This plate closes the can of a variable vacuum capacitor, 2,000 a year, and leads 63 A rms at 13.56 MHz from a terminal ring (53 mm bore, 66.5 mm outside) to a bellows with air inside and vacuum outside. Measured from the ring's seat, the can's rim is at +1 mm, its 73.2 mm bore ends on a 0.6 mm ledge at −4.5 mm, and the bellows' 50 mm end, held over 3 mm, reaches −1.5 mm. A guide with a 30 mm body and a 34 mm rim, 2 mm thick with its top at +3.1 mm, hangs through the plate and must shift 0.3 mm each way before a cap clamps it by four M3 screws on a 41 mm circle, tightened to 0.4 Nm with their tips at −1.4 mm; the cap presses down with up to 190 N.

Two vacuum joints, a current path and a clamped guide meet in this one plate. Oxygen-free copper brazes cleanly and carries the current. It is turned from both sides; the threads follow on the mill.

- **Brazed seats:** the rim and the ring's centring step are 0.04 mm under their bores, and the bellows' socket is 0.04 mm over its end, a gap that filler can fill. A thin lip takes the rim up to the can's edge, so the joint is about 5 mm long.
- **Raised middle:** the bellows' socket leaves only 1.5 mm below the ring's seat. Raising the middle by 3 mm gives 4.5 mm there, enough for the threads and the rim's recess. It also centres the ring.
- **Guide:** bores of 30.6 and 34.6 mm give the 0.3 mm shift. The recess is 1.9 mm deep, so the 2 mm rim stands proud and the cap clamps it.
- **Threads:** they open inside the bellows, on the air side, so they can't leak. Each screw pulls about 0.4/(0.2 × 0.003) = 670 N, or 16 MPa over 4.4 mm of thread.

CAD program (build123d, mm):

```python
"""Top plate."""

from build123d import *

EDGE = 0.3  # broken edges
BRAZE = 0.04  # play on the diameter of a brazed seat
RING_BORE = 53
LIP_BORE, LIP_H = 71, 1
SEAT_D, SEAT_L, SEAT_EDGE = 73.2, 5.5, 0.15  # the top plate lies on a ledge 0.6 wide
DECK_H, DECK_T = 3, 4.5  # the plate's raised middle, which centres the ring
BELLOWS_D = 50
GUIDE_D = 30
RIM_D, RIM_T, RIM_PROUD = 34, 2, 0.1  # the cap clamps the guide's rim in the deck
GUIDE_FLOAT = 0.6  # on the diameter: cap and guide are shifted to the least capacitance, where the gap is even
FIX_CIRCLE = 41
FIXINGS = 4
FIX_D = 3
ON_BASE = (Align.CENTER, Align.CENTER, Align.MIN)
FIX_PLACES = list(PolarLocations(FIX_CIRCLE / 2, FIXINGS, 180 / FIXINGS))


def boss(d, z0, z1, mode=Mode.ADD):
    """A cylinder on the axis of the part being built."""
    with Locations((0, 0, z0)):
        Cylinder(d / 2, z1 - z0, align=ON_BASE, mode=mode)


def bore(d, z0, z1):
    boss(d, z0, z1, Mode.SUBTRACT)


def rims(part, *places):
    """The round edges at each (diameter, height)."""
    return [edge for edge in part.edges().filter_by(GeomType.CIRCLE) for d, z in places
            if abs(2 * edge.radius - d) < 1e-4 and abs(edge.arc_center.Z - z) < 1e-4]


under = LIP_H - SEAT_L
with BuildPart() as plate:
    boss(SEAT_D - BRAZE, under, LIP_H)
    bore(LIP_BORE, 0, LIP_H)
    boss(RING_BORE - BRAZE, 0, DECK_H)
    chamfer(rims(plate, (SEAT_D - BRAZE, under)), SEAT_EDGE)
    chamfer(rims(plate, (RING_BORE - BRAZE, DECK_H)), EDGE)
    bore(BELLOWS_D + BRAZE, under, DECK_H - DECK_T)
    bore(GUIDE_D + GUIDE_FLOAT, under, DECK_H)
    bore(RIM_D + GUIDE_FLOAT, DECK_H + RIM_PROUD - RIM_T, DECK_H)
    with Locations(FIX_PLACES):  # M3; they open inside the bellows' upper cuff, on the air side
        bore(FIX_D, under, DECK_H)

result = plate.part
```
